We need a lid for the grille in a hammer mill's sloping roof. There are two on each mill, so 40 a year.

The grille is a field of slots 1,162 mm long and 70 mm high in a flat plate that slopes at 38 degrees. Take its middle as the datum. Two M10 studs stand 20 mm out of the roof, 640 mm to either side and 70 mm up the slope. The operator takes the lid off by hand, without tools. The grille itself keeps hands out, so the lid is no guard.

Below the roof the fan holds up to 3 kPa of suction, and the lid should keep outside air from leaking in. Up the slope the flat ends 89 mm from the datum. To the sides, tray supports stand at 760 mm. On the front slope they carry a loose iron tray, which covers the whole lid, 42 mm off the roof at the studs, and is drawn out by hand.

Suction and its own weight press this lid onto the roof, so it needs neither a frame nor fasteners along its lower edge. Over the grille the suction alone gives up to 1.162 x 0.07 x 3,000 = 244 N. Two wing nuts on the upper studs are enough to keep it in place. On the front slope the iron tray must come out first: to leave its stud, a wing nut 26 mm high needs 20 + 26 = 46 mm, and the tray leaves 42 mm.

It is a flat S235 plate, laser-cut and painted, 1,400 x 140 x 4 mm. It weighs 1.4 x 0.14 x 0.004 x 7,850 = 6.2 kg, which one person lifts off easily.

The plate sits 18 mm above the grille's middle. It laps the slots by 17 mm below, and its upper edge, at 88 mm, stays just short of the roof's bend, where it would no longer lie flat. The length takes in the studs with 60 mm beyond each. The 11 mm holes drop over M10 studs without fiddling, and the corners are rounded to 10 mm for bare hands.

The part in FreeCAD (millimetres):

```python
"""Roof cover."""

import FreeCAD as App
import Part
from FreeCAD import Vector

ROOF_COVER, ROOF_COVER_S, ROOF_STUD_X, ROOF_STUD_S = (1400, 140, 4), 18, 640, 70  # s: up the roof's slope from its middle


def grid(us, vs):
    return [(u, v) for u in us for v in vs]


def either(size):
    return -size, size


def holes(shape, points, d):
    """Round holes through the plate."""
    return shape.cut([Part.makeCylinder(d / 2, ROOF_COVER[2] + 2, Vector(x, y, -1)) for x, y in points])


CLEAR = {4: 4.5, 5: 5.5, 6: 6.6, 8: 9, 10: 11, 12: 13.5, 16: 17.5, 20: 22, 24: 26}  # clearance holes

length, width, thickness = ROOF_COVER
cover = Part.makeBox(length, width, thickness, Vector(-length / 2, ROOF_COVER_S - width / 2, 0))
corners = [e for e in cover.Edges if e.BoundBox.ZLength > thickness / 2]
cover = cover.makeFillet(10, corners)
cover = holes(cover, grid(either(ROOF_STUD_X), [ROOF_STUD_S]), CLEAR[10])

result = cover
Part.show(result)
```
